Each steering link of a snake robot holds two gearmotors, one above the other and facing opposite ways. Design the cross wall that carries one and passes the other. One part must serve both ends of the link, turned upside down at the second. Origin: the wall's centre, y upward.

- Decks at y = ±55, with M4 screws at x = ±21.
- Side skins at x = ±34, with M3 screws at y = −50, 26 and 50.
- Motor at (0, 24): pilot 28 mm across and 2 mm high, four M4 threads on a 35 mm circle at 45°.
- On the wall's other face, a pinion housing with a 25 mm spigot and two M4 ears on radius 26, at any angle.
- The second motor, 42 mm across, passes at (0, −24).
- A 6 mm harness passes at (31, 38).
- Peak torque is 25 N·m; the pinion's teeth push with 2 kN, 28 mm ahead of the motor's face.
- 40 a year.

Pinion and motor must share an axis, so both seats are cut in one set-up on the mill: a 25 mm bore for the housing's spigot and a 28 mm recess, 2.5 mm deep, for the motor's pilot. The wall is an 8 mm plate of 6061, 68 × 110 mm, which ties decks and skins together.

The motor's four screws are countersunk, because the pinion housing lies flat over them.

The ears' angle needs care. Set level, their threads would run into the skin screws at y = 26. Set upright, the lower one would break into the second motor's hole. At 60° both have metal around them.

That hole is 43 mm, half a millimetre clear all round.

For use at either end, the side edges have M3 threads at y = ±26 and ±50, and a 9 mm deep notch at all four harness places. Each end uses three threads a side and one notch.

CAD program (OpenSCAD, mm):

```openscad
// Motor bracket. Carries one pitch gearmotor and lets the other's tail through.
// x and y count from the wall's centre, z from the face that the motor is screwed to.

$fn = 96;
eps = 0.01;

SKIN = 2;
LINK_R = 36;
DECK_IN = 55;
DECK_R = LINK_R - SKIN;
BRACKET_WAY = [38, 9];
PITCH_MOTOR_UP = 24;
PITCH_MOTOR_PCD = 35;
PITCH_PILOT = 28;
HOUSING_EAR = 26;
HOUSING_TURN = 60;
HOUSING_SPIGOT = 25;
BRACKET_T = 8;
BRACKET_SCREW_X = 21;
SHROUD_SCREW_Z = [26, 50];
PITCHES = [[2, 0.4], [3, 0.5], [4, 0.7], [5, 0.8], [6, 1]];
CLEAR = [[2, 2.4], [3, 3.4], [4, 4.5], [5, 5.5]];
SUNK_HEAD = 2.24;  // ISO 10642 head, in diameters

DIAGONALS = [45, 135, 225, 315];

function corners(x, y) = [[x, y], [-x, y], [-x, -y], [x, -y]];

// Every hole goes down from the origin.

// Plain holes, or threads that run through.
module hole(d, depth) {
    translate([0, 0, -depth - eps])
        cylinder(d = d, h = depth + 2 * eps);
}

// Blind threads, drilled three pitches deeper.
module tapped(d, depth) {
    pitch = lookup(d, PITCHES);
    core = (d - pitch) / 2;
    floor_z = depth + 3 * pitch;
    rotate_extrude()
        polygon([
            [0, eps], [d / 2, eps], [d / 2, -depth], [core, -depth],
            [core, -floor_z], [0, -floor_z - 0.6 * core]
        ]);
}

module countersunk(d, depth) {
    head = SUNK_HEAD * d / 2;
    r = lookup(d, CLEAR) / 2;
    rotate_extrude()
        polygon([
            [0, eps], [head, eps], [head, 0], [r, r - head],
            [r, -depth - eps], [0, -depth - eps]
        ]);
}

// Holes for a 42 mm gearmotor under a plate and the pinion's housing on it; the origin is on its upper face.
module gearhead_seat(thickness) {
    hole(HOUSING_SPIGOT, thickness);
    translate([0, 0, -thickness - eps])
        cylinder(d = PITCH_PILOT, h = 2.5 + eps);
    for (a = DIAGONALS)
        rotate([0, 0, a])
            translate([PITCH_MOTOR_PCD / 2, 0, 0])
                countersunk(4, thickness);
}

module slot(length, width) {
    hull()
        for (side = [-1, 1])
            translate([side * (length - width) / 2, 0])
                circle(d = width);
}

difference() {
    linear_extrude(BRACKET_T)
        difference() {
            square([2 * DECK_R, 2 * DECK_IN], center = true);
            for (p = corners(DECK_R, BRACKET_WAY[0]))
                translate(p)
                    slot(2 * BRACKET_WAY[1], BRACKET_WAY[1]);
        }

    translate([0, PITCH_MOTOR_UP, BRACKET_T]) {
        gearhead_seat(BRACKET_T);
        for (a = [0, 180])
            rotate([0, 0, HOUSING_TURN + a])
                translate([HOUSING_EAR, 0, 0])
                    hole(4, BRACKET_T);
    }

    translate([0, -PITCH_MOTOR_UP, BRACKET_T])
        hole(43, BRACKET_T);

    for (p = corners(BRACKET_SCREW_X, DECK_IN))
        translate([p[0], p[1], BRACKET_T / 2])
            rotate([-90 * sign(p[1]), 0, 0])
                tapped(4, 8.5);

    for (z = SHROUD_SCREW_Z, p = corners(DECK_R, z))
        translate([p[0], p[1], BRACKET_T / 2])
            rotate([0, 90 * sign(p[0]), 0])
                tapped(3, 7);
}
```
